- Closes each end of a folded steel battery tray, 597 mm wide inside, with 6 mm inside radii between floor and walls.
- Datum: tray floor, centre line.
- The cells stand 340 mm high, with bare poles on top.
- At one end the cells lean straight against this part. At the other it stands 22 mm away and carries four M12 bolts, which press a loose plate against the cells.
- Sideways knocks: allow half the weight of the 384 kg battery, 1.9 kN, through the four bolts.
- Spilled or condensed water must not stand in the tray.
- The cells are already beside it when the bolts are tightened, from outside.
- 120 a year.

One plate can do both jobs if it has the bolt holes; at the fixed end they simply stay empty. That saves a second drawing and a mix-up in welding.

It is laser-cut from 6 mm S235, 597 mm wide to fill the tray. Its height of 320 mm ends 20 mm below the cell tops, so steel stays well away from the poles.

The four 13.5 mm holes are spaced 300 x 160 mm about half the cell height, which spreads the clamping over the pack. With 1.9 kN on them and only the side walls as support, the plate sees about 80 MPa across the holes.

The holes have no thread, so each bolt pushes against a nut on the inner face, and with the cells in place no spanner can hold a loose nut in the gap of less than 22 mm. So a plain M12 nut is welded over each hole on the inner face of the bolted end, once both ends are welded into the tray and before the cells go in. The bolts press the nuts against the plate, and the welds only keep them from turning. The nuts are 10.8 mm high, which leaves 11.2 mm for the loose plate. The other end gets none, as the cells lean on it.

Both lower corners are cut off at 12 mm. They clear the tray's bends and leave two drain openings.

The model, in CadQuery:

```python
"""Tray end."""

import cadquery as cq

CLEAR = {3: 3.4, 4: 4.5, 5: 5.5, 6: 6.6, 8: 9, 10: 11, 12: 13.5, 16: 17.5}  # ISO 273 clearance holes
CELL_Y = 198
CELL_H = 340
ROWS = 3
POST_H = 10
TRAY_T = 6
TRAY_R = 6
TRAY_W = ROWS * CELL_Y + 3
TRAY_M = 12
CLAMP_PITCH = (300, 160)


def make_pressure_plate(width=TRAY_W - 4):
    """Ends under the cells' lids, well clear of poles and links."""
    height = CELL_H - 2 * POST_H
    return (
        cq.Workplane("XY")
        .box(width, height, TRAY_T, centered=(True, False, False))
        .edges("|Z")
        .edges("<Y")
        .chamfer(2 * TRAY_R)  # clears the tray's bends, and drains it
    )


result = (
    make_pressure_plate(TRAY_W)
    .faces(">Z")
    .workplane(origin=(0, CELL_H / 2, 0))
    .rarray(*CLAMP_PITCH, 2, 2)
    .hole(CLEAR[TRAY_M])  # at the bolted end, nuts are welded over them inside
)
```
